The shaft of a 12 V wiper motor carries the rotor and drives the gear wheel directly. Positions are along its axis, from the plane square to it through the wheel's axis; the rotor's side is positive.

- Plain bush, 6 mm bore, -28.5 to -22.5.
- Mesh at 0: a 54-tooth plastic wheel, module 1.5, axis 46.38 mm away, for a right-handed single-start worm of 11 mm pitch diameter. Its teeth are 2.71 mm thick at the pitch circle, with a 20° pressure angle, and reach 1.5 mm outside that circle and 1.43 mm inside; leave 0.25 mm backlash.
- Ball bearing 6900 (10 x 22 x 6), 33.5 to 39.5; it takes the thrust both ways.
- Commutator, 9.5 mm bore, 50 to 64.
- Laminated core, 9 mm bore, 74 to 110.
- Plain bush, 8 mm bore, 125.7 to 134.7.

Stall gives 0.75 N m and 555 N of thrust. The shaft enters from the rotor end through an 18 mm hole. It runs in grease at the wheel. Yearly need: 200,000.

Everything is pressed on from the rear, so the seats step down that way: 10.01 mm for the bearing, 9.53 for the commutator, 9.1 for the core, 7.96 for the rear journal. Each pressed part stops on a shoulder. That stepped form is cold extruded in C45, and the journals are ground.

The worm is cut in the solid shaft and barrel polished to spare the plastic. Its thread is only 1.8 mm thick, because the wheel's teeth take most of the pitch. At 13.1 mm over the crests it passes the 18 mm hole. Necks of 7.2 mm beside it let the cutter run out. At stall the thread's 7.4 mm root sees about 130 MPa in bending.

Thrust one way goes into a 12.5 mm collar. The other way, a 0.5 mm bead, rolled up from a groove behind the bearing, holds the inner ring.

The model, in CadQuery:

```python
"""Armature shaft."""

import math
import cadquery as cq

MODULE = 1.5
PRESSURE_ANGLE = 20
BACKLASH = 0.25
WORM_D, WORM_LENGTH = 11, 28  # pitch diameter; one start, right-handed
SHIFT = 0.3  # in modules: the plastic teeth are short and thick; the steel thread is thinner for it, and gives the backlash
HELIX = math.degrees(math.asin(MODULE / WORM_D))
LEAD = math.pi * MODULE / math.cos(math.radians(HELIX))
TOOTH_T = LEAD / 2 + 2 * SHIFT * MODULE * math.tan(math.radians(PRESSURE_ANGLE))
WORM_CREST = WORM_D / 2 + (1 - SHIFT) * MODULE
BEARING_W = 6
BEARING_Y = 33.5
TIP_BUSH = (6, 10, 6)
REAR_BUSH = (8, 14, 9)
CORE_Y = 74
SHAFT_D, COLLAR_D, COLLAR_Y, RELIEF_D, JOURNAL_PLAY = 9, 12.5, 22.5, 7.2, 0.04
BEARING_BORE, BEARING_GRIP, CORE_GRIP = 10, 0.01, 0.1
STAKE_H, STAKE_W, STAKE_GROOVE = 0.5, 0.6, (0.35, 0.9)  # the bead behind the ball bearing, and the groove that it is rolled up from
TIP_END, TIP_SHOULDER, REAR_SHOULDER, REAR_END, CENTRE_DEPTH = -30, -20.5, 121, 135, 2.2
COMMUTATOR_BORE = 9.5
COMMUTATOR_GRIP = 0.03
COMMUTATOR_Y = 50
JOURNALS = [(TIP_BUSH[0] - JOURNAL_PLAY, TIP_END, TIP_SHOULDER), (BEARING_BORE + BEARING_GRIP, BEARING_Y, COMMUTATOR_Y), (COMMUTATOR_BORE + COMMUTATOR_GRIP, COMMUTATOR_Y, CORE_Y),
            (REAR_BUSH[0] - JOURNAL_PLAY, REAR_SHOULDER, REAR_END)]  # diameter, from, to


def tube(bore, d, start, end):
    return cq.Workplane("XY", origin=(0, 0, start)).circle(d / 2).circle(bore / 2).extrude(end - start)


def shaft_profile():
    """The armature shaft before its worm is cut, as (r, z). Bearing, commutator and core each have a seat and a shoulder."""
    tip, ring, commutator, rear = (d / 2 for d, _, _ in JOURNALS)
    worm, relief, core, centre = WORM_CREST, RELIEF_D / 2, (SHAFT_D + CORE_GRIP) / 2, CENTRE_DEPTH * math.tan(math.radians(30))
    return [(0, TIP_END + CENTRE_DEPTH), (centre, TIP_END), (tip - 0.5, TIP_END), (tip, TIP_END + 0.5), (tip, TIP_SHOULDER), (relief, TIP_SHOULDER), (relief, -WORM_LENGTH / 2),
            (worm, -WORM_LENGTH / 2), (worm, WORM_LENGTH / 2), (relief, WORM_LENGTH / 2), (relief, COLLAR_Y), (COLLAR_D / 2, COLLAR_Y), (COLLAR_D / 2, BEARING_Y), (ring, BEARING_Y),
            (ring, COMMUTATOR_Y), (commutator, COMMUTATOR_Y), (commutator, CORE_Y), (core, CORE_Y), (core, REAR_SHOULDER - 1.5), (rear, REAR_SHOULDER), (rear, REAR_END - 0.5),
            (rear - 0.5, REAR_END), (centre, REAR_END), (0, REAR_END - CENTRE_DEPTH)]


WORM_ROOT, WORM_FLANK = WORM_D / 2 - 1.2 * MODULE, math.tan(math.radians(PRESSURE_ANGLE))
WORM_ROOT_W = TOOTH_T + BACKLASH - 2.4 * MODULE * WORM_FLANK


def shaft_blank():
    out = WORM_CREST + 0.3
    top = WORM_ROOT_W / 2 + (out - WORM_ROOT) * WORM_FLANK
    helix = cq.Workplane(obj=cq.Wire.makeHelix(LEAD, LEAD, WORM_D / 2))
    groove = (
        cq.Workplane("XZ")
        .polyline([(WORM_ROOT, -WORM_ROOT_W / 2), (out, -top), (out, top), (WORM_ROOT, WORM_ROOT_W / 2)])
        .close()
        .sweep(helix, isFrenet=True)
    )
    shaft = (
        cq.Workplane("XZ")
        .polyline(shaft_profile())
        .close()
        .revolve(360, (0, 0, 0), (0, 1, 0))
        .rotate((0, 0, 0), (0, 0, 1), 45)
    )
    for k in range(-4, 4):
        shaft = shaft.cut(groove.translate((0, 0, k * LEAD)))
    return shaft


d, y = JOURNALS[1][0], BEARING_Y + BEARING_W + STAKE_W
result = (
    shaft_blank()
    .union(tube(d - 1, d + 2 * STAKE_H, y - STAKE_W, y))
    .cut(tube(d - 2 * STAKE_GROOVE[0], d + 1, y, y + STAKE_GROOVE[1]))
)
```
